The power and control units of a robot cabinet are wired on this part at the bench, then fitted as one unit.

Datum: its middle, seen from the electrics' side; x right, y up.

- It enters through an opening 550 wide, from y = -319 to 321, and stands on a ledge at y = -319.
- M5 threads in the ledges: x = 0 and ±240, at y = -310 and 312.
- Units with four M4 screws each, middle and screw spacing:
  - drive supply (-150, 140), 162 × 290
  - controller (62, 205), 204 × 142
  - braking shunt (50, 75), 149 × 72
  - mains filter (180, -235), 44 × 112
  - air valve (-190, -235), 44 × 92
  - battery (220, 110), 64 × 212
- Rails with M4 screws at x = ±222, y = -90, and x = ±137, y = -235.
- The units weigh about 17 kg. Metal cases earth through their feet.
- Units are changed from the front only. 200 a year.

Changing a unit from the front rules out nuts behind, so the plate carries the threads itself. That sets its thickness: 4 mm gives an M4 screw nearly six turns, where 2 mm sheet would give fewer than three.

It is S235, laser-cut to 530 × 638 mm. This leaves 10 mm a side in the opening and 2 mm above, enough to tilt it in while it rests on the ledge. The corners have a 5 mm radius. It weighs 530 × 638 × 4 × 7.85 / 1,000,000 = 10.6 kg.

There are 28 tapped M4 holes, 24 for the units and four for the rails. Six 5.5 mm holes take the ledge screws. The plate is zinc plated and not painted, so that the cases earth through their feet. The ledges that it is screwed to are painted, so without an earth point of its own a fault in a mains unit could leave the cases live. One more tapped hole, M5 at (-250, -40), clear of units and rails, takes a lead to the cabinet's earth bar. The lead is screwed on at the bench, with a lock washer.

The part in FreeCAD (millimetres):

```python
"""Backplate."""

import FreeCAD as App
import Part
from FreeCAD import Vector

CLEARANCE = {2.5: 2.7, 3: 3.4, 4: 4.5, 5: 5.5, 6: 6.6, 8: 9, 10: 11, 12: 13.5}
DOWN = Vector(0, 0, -1)
HATCH_H = 640
BACKPLATE_W, BACKPLATE_H, BACKPLATE_T = 530, 638, 4
LEDGE_SCREW_XS, LEDGE_SCREW_IN = (-240, 0, 240), 9


def corners(w, h, z=0, x=0, y=0):
    return [Vector(x + a * w / 2, y + b * h / 2, z) for a in (-1, 1) for b in (-1, 1)]


def drill(points, d):
    return [Part.makeCylinder(d / 2, BACKPLATE_T, p, DOWN) for p in points]


def backplate_screws(z=0):
    hatch_y = (HATCH_H - BACKPLATE_H) / 2  # the hatch's centre, seen from the plate's
    return [Vector(x, hatch_y + side * (HATCH_H / 2 - LEDGE_SCREW_IN), z) for side in (-1, 1) for x in LEDGE_SCREW_XS]


FLANGED = {"Drive supply": (-150, 140, 178, 278, 64), "Controller": (62, 205, 220, 130, 80), "Braking shunt": (50, 75, 165, 60, 40),
           "Mains filter": (180, -235, 60, 100, 45), "Air valve": (-190, -235, 60, 80, 50), "Buffer battery": (220, 110, 80, 200, 110)}
RAILS = ((0, -90), (0, -235))
RAIL_LENGTHS = (460, 290)
UNIT_FLANGE = 12
PLATE_EARTH = (-250, -40)  # for the lead to the cabinet's earth bar, as the ledges are painted


def flange_screws(name, z=0):
    x, y, w, h, _ = FLANGED[name]
    return corners(w - 16, h + UNIT_FLANGE, z, x, y)


def rail_screws(z=0):
    return [Vector(x + side * (length / 2 - 8), y, z) for (x, y), length in zip(RAILS, RAIL_LENGTHS) for side in (-1, 1)]


def backplate_outline():
    plate = Part.makeBox(BACKPLATE_W, BACKPLATE_H, BACKPLATE_T, Vector(-BACKPLATE_W / 2, -BACKPLATE_H / 2, -BACKPLATE_T))
    upright = [e for e in plate.Edges if abs(e.CenterOfMass.z + BACKPLATE_T / 2) < 1e-6]
    return plate.makeFillet(5, upright)


def backplate_holes():
    units_and_rails = [p for name in FLANGED for p in flange_screws(name)] + rail_screws()
    earth_screw = [Vector(*PLATE_EARTH, 0)]
    return drill(backplate_screws(), CLEARANCE[5]) + drill(units_and_rails, 4) + drill(earth_screw, 5)


result = backplate_outline().cut(backplate_holes())
Part.show(result)
```
